This is the fixed base of a six-axis robot arm, 4,000 a year. Heights are from the mounting plate, which has four M8 threads on a 170 mm circle at 45° to the axes, and two 8 mm dowels on the same circle at 0° and 180°, standing 8 mm proud. On top, the first joint's flange meets it at 92 mm with eighteen 30° teeth between 111 and 126 mm diameter, the one at 0° wider. A V-clamp 12.6 mm wide, centred on that plane, grips a 126 mm rim with 30° flanks above a 118 mm neck, and a 105 x 2.5 mm O-ring seals inside the teeth. A rubber band of 151 mm outside diameter covers the clamp and ends 0.2 mm above the foot's shoulder at 85 mm. A 9 mm cable comes in along the plate from the 90° side and rises on the axis through an M16 gland, and its earth wire needs an M4 screw. The arm can tilt or twist the foot with 450 N m. Dust and splashes reach it, and the screws must be reachable from above.

450 N m of tilt loads the worst of four screws on an 85 mm radius with about 450 / (2 x 0.085) = 2.6 kN, which M8 holds easily. The body must spread that load without becoming a solid lump. I forge a cup in 6061, turn and mill it, and anodise it with the seats of gland and earth screw masked.

It narrows from 190 mm at the plate to 151 mm under the clamp. The hollow follows in five terraces and leaves a wall of about 8 to 15 mm, but only 4.4 to 6.5 mm round the screws' pockets. That is still enough: a plain ring of 4.4 mm at 70 mm radius would see 450,000 / (π x 70² x 4.4) = 7 MPa from the tilt. Lobes of 15 mm radius stay round the screws, whose seats lie 21 mm up in pockets open to the outside, so a key reaches them from above.

One dowel enters a round hole and the other a slot, so the tolerance between them does no harm. An 8 mm web closes the cup at 75 mm; it takes the M16 gland on the axis and the M4 earth thread beside it. A notch 12 mm wide and high lets the cable in under the rim. The top is milled with tooth recesses and the O-ring's groove.

CAD program (build123d, mm):

```python
"""Foot."""

from collections import namedtuple
from functools import cache
from math import cos, radians, sin, tan
from build123d import *

SHOULDER_HEIGHT = 180.7
PITCH = {2: 0.4, 3: 0.5, 4: 0.7, 5: 0.8, 6: 1, 8: 1.25, 12: 1.75, 16: 1.5}
CLEAR = {2: 2.2, 3: 3.4, 4: 4.5, 5: 5.5, 6: 6.6, 8: 9, 12: 13.5}
DOWEL_SLIP = 0.03
LEAD = 0.4
TEETH, FLANK, LAND_GAP = 18, 30, 0.15  # toothed flanges and V-clamps; the flanges meet on their teeth only
SQUEEZE, CORD_ROOM = 0.2, 0.5  # of the O-ring between two flanges; its groove is so much wider than its cord
BAND = 1.5
SLIDE_RING = 0.5
SEAM_GAP = 0.2
SPIGOT_R, NECK_SCREWS, NECK_SCREW_AT = 39, 8, 4.4  # screwed wrist connections
DOWEL_D, DOWEL_R, DOWEL_ANGLE = 2.5, 35.8, 22.5
BOARD_LIFT = 19.5
BOARD = 1.6
SPRING = 1.5
SPRING_LIP = 1.5
TUBE_SEAL = 3
HUB_AT = 4.5
LINING_WIDE = 3.6
READ_HEAD = 0.9
READ_GAP = 0.4
ENCODER = 4
BUSH_PLAY = 0.05
PIN_D = 5
BRIDGE_LIFT = 8


class Size:
    """The sizes of a joint module. z runs from the housing's output face toward the cap; the port points along x."""

    def __init__(self, **sizes):
        vars(self).update(sizes)
        self.given = sizes
        self.half, self.room_r, self.port_r, self.barrel_r = self.seam / 2, self.r - self.wall, self.r - 0.5, self.r - 0.2
        self.floor_top = self.gear_top + 1.5 + self.wall
        self.stator_z = self.floor_top + 2
        self.deck = self.stator_z + self.motor_long + 3
        self.sleeve_r = self.stator_r + 4
        self.front_bearing = self.floor_top - self.bearing_w
        self.rear_bearing = self.deck + HUB_AT - self.bearing_w
        self.seal_top = self.front_bearing - SPRING - SPRING_LIP
        self.boss_z = self.seal_top - self.input_seal[1] - 0.5
        self.shaft_z, self.generator_top = self.spline_z + 2 + TUBE_SEAL + 0.2, self.spline_top + TUBE_SEAL
        self.board_z = self.deck + BOARD_LIFT
        self.board_r = self.room_r - 2
        self.ledge_r = self.stator_r + 4  # middle of the ring that carries the board
        self.pillar_r = self.room_r - 4
        self.pin_r = self.star_r + PIN_D / 2
        self.lead_r = self.stator_r - 3.2 if self.star_r + 8 > self.stator_r - 7 else self.stator_r - 7
        self.seat_d, self.hub_d = self.journal - 1, self.journal + 3
        self.tube_z = (-self.half if self.clamped else -self.seam) + 1.5
        self.lining_r, self.track_d = self.hub_d / 2 + LINING_WIDE, self.tube_d - BUSH_PLAY
        self.tube_top = self.board_z + BOARD + READ_HEAD + READ_GAP + ENCODER
        self.bridge_z = self.board_z + BOARD + BRIDGE_LIFT
        if self.clamped:
            self.face, self.teeth_r = self.half - LAND_GAP, self.o_ring / 2 + self.cord + CORD_ROOM
            self.neck = self.half - self.land - (self.rim_r - self.neck_r) * tan(radians(FLANK))


LARGE = Size(
    name="Large", r=75.5, wall=4.5, seam=14, rise=81.7, port=80.3, crown=88, rim=54, slant=17, corner=10, blend=4, cap_screws=(30, 90, 150, 210, 270, 330), pillars=(55, 50, 45, 45, 50, 55),
    clamped=True, rim_r=63, neck_r=59, bore_r=51.5, o_ring=105, cord=2.5, land=2.6, tooth=1.4, key_tooth=1.8, clamp_m=5, clamp_seat=9, clamp_screw=20,
    gear=32, gear_r=71, race_r=58, spline_r=55, flex_r=40.5, spline_z=3, spline_top=19, race_top=40, gear_top=43.5, bulkhead_top=55, seal_w=7,
    gear_m=5, gear_first=15, gear_pitch_r=66, gear_screw=35, flange_pitch_r=48,
    stator_r=50, gap_r=31, motor_long=47, journal=25, bearing=6805, bearing_d=37, bearing_w=7, input_seal=(35, 4), plate_screws=(120, 300),
    tube_d=18, star_r=32, star_ring=19.5, star_root=6, star_fillet=5, brake_newtons=400, disc_d=34, head="iC-MU150", head_r=13.5, wires_d=3.5,
    socket_r=40, plugs=("VH", "VH", "VH"), bus_amps=10, leads="UUVVWW", lead_awg=18, lead_hole=9, lead_long=100, tie_long=55, arch_long=65,
)
FOOT_R, FOOT_RIM, FOOT_BOLT_R, FOOT_SEAT, POCKET_R, POCKET_FLARE = 95, 24, 85, 21, 8.5, 52
FOOT_HIGH = SHOULDER_HEIGHT - LARGE.rise - LARGE.seam
FOOT_BOLTS, FOOT_DOWELS = (45, 135, 225, 315), (0, 180)
FOOT_TERRACES = ((24, 87), (38, 82), (52, 77), (64, 72), (75, 66))  # depth and radius of the hollow
BOLT_LOBE = 15
DOWEL_LOBE = 12
LOBE_BLEND = 11
CABLE_NOTCH = 12
FOOT_THREADS = [(x, y) for x in (-24, 24) for y in (-14, 14)]  # blind, round the cable gland
FOOT_RELIEF, FOOT_EARTH = FOOT_HIGH - 2, (38, 0)  # floor inside the flange, and the arm's earth screw on it
UP, DOWN, LOW = (0, 0, 1), (0, 0, -1), (Align.CENTER, Align.CENTER, Align.MIN)
CUT = Mode.SUBTRACT
Holes = namedtuple("Holes", "name kind d depth places")  # kind: drill, ream, seat, sink, tap (blind), thread (through); places: (mouth, way in)


def polar(r, angle, z=0):
    return (r * cos(radians(angle)), r * sin(radians(angle)), z)


def spaced(count, first=None):
    """Even angles; without a first one they straddle the x axis."""
    return [(180 / count if first is None else first) + k * 360 / count for k in range(count)]


def circle_of(r, angles, z, way):
    return [(polar(r, a, z), way) for a in angles]


def radially(r, angles, z):
    return [(polar(r, a, z), polar(-1, a)) for a in angles]


def outline(points):
    """A closed outline; a third number rounds that corner."""
    with BuildSketch() as sketch:
        with BuildLine():
            Polyline(*[p[:2] for p in points], close=True)
        make_face()
        for p in points:
            if len(p) > 2:
                fillet(sketch.vertices().sort_by_distance((p[0], p[1], 0))[0], p[2])
    return sketch.sketch


def section(points):
    """A half section (radius, z) to revolve."""
    return Plane.XZ * outline(points)


def block(x0, x1, y0, y1, z0, z1, mode=Mode.ADD):
    with Locations((x0, y0, z0)):
        Box(x1 - x0, y1 - y0, z1 - z0, align=(Align.MIN,) * 3, mode=mode)


def tap_drill(h):
    """Diameter and depth of the hole under a blind thread."""
    return h.d - PITCH[h.d], h.depth + 2 * PITCH[h.d]


def drill(holes):
    for h in holes:
        with Locations(*[Plane(at, z_dir=way).location for at, way in h.places]):
            if h.kind == "sink":
                Cone(h.d / 2, 0, h.d / 2, align=LOW, mode=CUT)
            else:
                Cylinder(h.d / 2, h.depth, align=LOW, mode=CUT)
            if h.kind == "tap":
                Cylinder(tap_drill(h)[0] / 2, tap_drill(h)[1], align=LOW, mode=CUT)


def turned(points, holes=()):
    with BuildPart() as piece:
        revolve(section(points), Axis.Z)
        drill(holes)
    return piece.part


def ring(r0, r1, z0, z1):
    return [(r0, z0), (r1, z0), (r1, z1), (r0, z1)]


def mouth(j):
    """The receiving side of a connection, from its shoulder at z = 0 round to its bore."""
    if j.clamped:
        return [(j.neck_r, 0), (j.neck_r, j.neck), (j.rim_r, j.half - j.land), (j.rim_r, j.face), (j.bore_r, j.face)]
    top = j.seam - SEAM_GAP - SLIDE_RING
    return [(j.r - BAND, 0), (j.r - BAND, top), (SPIGOT_R + LEAD, top), (SPIGOT_R, top - LEAD), (SPIGOT_R, 0), (j.bore_r, 0)]


def mouth_holes(j):
    screws = radially(j.r - BAND, spaced(NECK_SCREWS, 0), NECK_SCREW_AT)
    return [] if j.clamped else [
        Holes("neck screws", "drill", CLEAR[3], 5, screws), Holes("neck screws", "sink", 7, 0, screws),
        Holes("dowel", "ream", DOWEL_D, 3, circle_of(DOWEL_R, [DOWEL_ANGLE], 0, DOWN))]


def tooth_depths(j):
    """Angle and depth of each V; the first is wider, so that the flanges fit one way only."""
    return [(a, j.tooth if a else j.key_tooth) for a in spaced(TEETH, 0)]


@cache
def vees(j):
    """Radial V-prisms that hang from z = 0."""
    with BuildPart() as piece:
        for angle, deep in tooth_depths(j):
            wide = (deep + 0.2) / tan(radians(FLANK))
            across = Plane(polar(j.teeth_r - 1, angle), x_dir=polar(1, angle + 90), z_dir=polar(1, angle))
            extrude(across * outline([(-wide, 0.2), (0, -deep), (wide, 0.2)]), j.rim_r - j.teeth_r + 2, dir=across.z_dir)
    return piece.part


def groove_deep(j):
    """The O-ring's groove lies inside the teeth. Its floor, measured from the other flange's face, is deeper than their recesses."""
    return (1 - SQUEEZE) * j.cord


def finish_mouth(j, at=Location()):
    """O-ring groove and recesses, or screw holes, of a mouth that lies at that place."""
    if j.clamped:
        add(at * turned(ring(j.o_ring / 2, j.teeth_r, j.half - groove_deep(j), j.half)), mode=CUT)
        add(at * Pos(0, 0, j.half) * vees(j), mode=CUT)
    drill(moved(mouth_holes(j), at))


def point(at, p):
    return (at * Pos(Vector(p))).position


def way(at, d):
    return point(at, d) - at.position


def moved(holes, at):
    return [h._replace(places=[(tuple(point(at, p)), tuple(way(at, d))) for p, d in h.places]) for h in holes]


def foot_section():
    j = LARGE
    return [(0, 0), (FOOT_R - 0.5, 0), (FOOT_R, 0.5), (FOOT_R, FOOT_RIM, 30), (j.r, FOOT_HIGH - 6, 25), (j.r, FOOT_HIGH), *[(r, FOOT_HIGH + z) for r, z in mouth(j)],
            (j.bore_r, FOOT_RELIEF), (0, FOOT_RELIEF)]


def foot_hollow(r):
    """One terrace of the hollow, which leaves lobes for bolts and dowels."""
    with BuildSketch() as sketch:
        with Locations(Rot(0, 0, 45)):
            Circle(r)
        for lobe, angles in ((BOLT_LOBE, FOOT_BOLTS), (DOWEL_LOBE, FOOT_DOWELS)):
            with Locations(*[Pos(polar(FOOT_BOLT_R, a)) * Rot(0, 0, a) for a in angles]):
                Circle(lobe, mode=CUT)
        if r > FOOT_BOLT_R - BOLT_LOBE:
            fillet(sketch.vertices(), LOBE_BLEND)
    return sketch.sketch


def bolt_pocket(beyond=5):
    apex, far = FOOT_BOLT_R - POCKET_R / sin(radians(POCKET_FLARE)), FOOT_R + beyond
    wide = (far - apex) * tan(radians(POCKET_FLARE))
    return outline([(apex, 0, POCKET_R), (far, -wide), (far, wide)])


def dowel_slot():
    with BuildSketch() as sketch:
        with Locations(polar(FOOT_BOLT_R, FOOT_DOWELS[1])):
            SlotOverall(10, 8 + DOWEL_SLIP)
    return sketch.sketch


def foot_holes():
    ceiling, bolts = FOOT_TERRACES[-1][0], circle_of(FOOT_BOLT_R, FOOT_BOLTS, 0, UP)
    return [Holes("bolts", "drill", 8.5, FOOT_SEAT, bolts), Holes("bolts", "sink", 9.7, 0, bolts),
            Holes("dowel", "ream", 8 + DOWEL_SLIP, 9, circle_of(FOOT_BOLT_R, FOOT_DOWELS[:1], 0, UP)),
            Holes("cable gland", "thread", 16, FOOT_RELIEF - ceiling, [((0, 0, ceiling), UP)]),
            Holes("earth screw", "thread", 4, FOOT_RELIEF - ceiling, [((*FOOT_EARTH, ceiling), UP)]), Holes("spare threads", "tap", 4, 4, through(FOOT_THREADS, ceiling, UP))]


@cache
def make_foot():
    with BuildPart() as piece:
        revolve(section(foot_section()), Axis.Z)
        for deep, r in FOOT_TERRACES:
            extrude(foot_hollow(r), deep, dir=UP, mode=CUT)
        for angle in FOOT_BOLTS:
            extrude(Pos(0, 0, FOOT_SEAT) * Rot(0, 0, angle) * bolt_pocket(), FOOT_HIGH, dir=UP, mode=CUT)
        block(-CABLE_NOTCH / 2, CABLE_NOTCH / 2, FOOT_R - 15, FOOT_R, 0, CABLE_NOTCH, CUT)
        extrude(dowel_slot(), 9, mode=CUT)
        drill(foot_holes())
        finish_mouth(LARGE, Pos(0, 0, FOOT_HIGH))
    return piece.part


def through(spots, z, way=DOWN):
    return [((x, y, z), way) for x, y in spots]


result = make_foot()
```
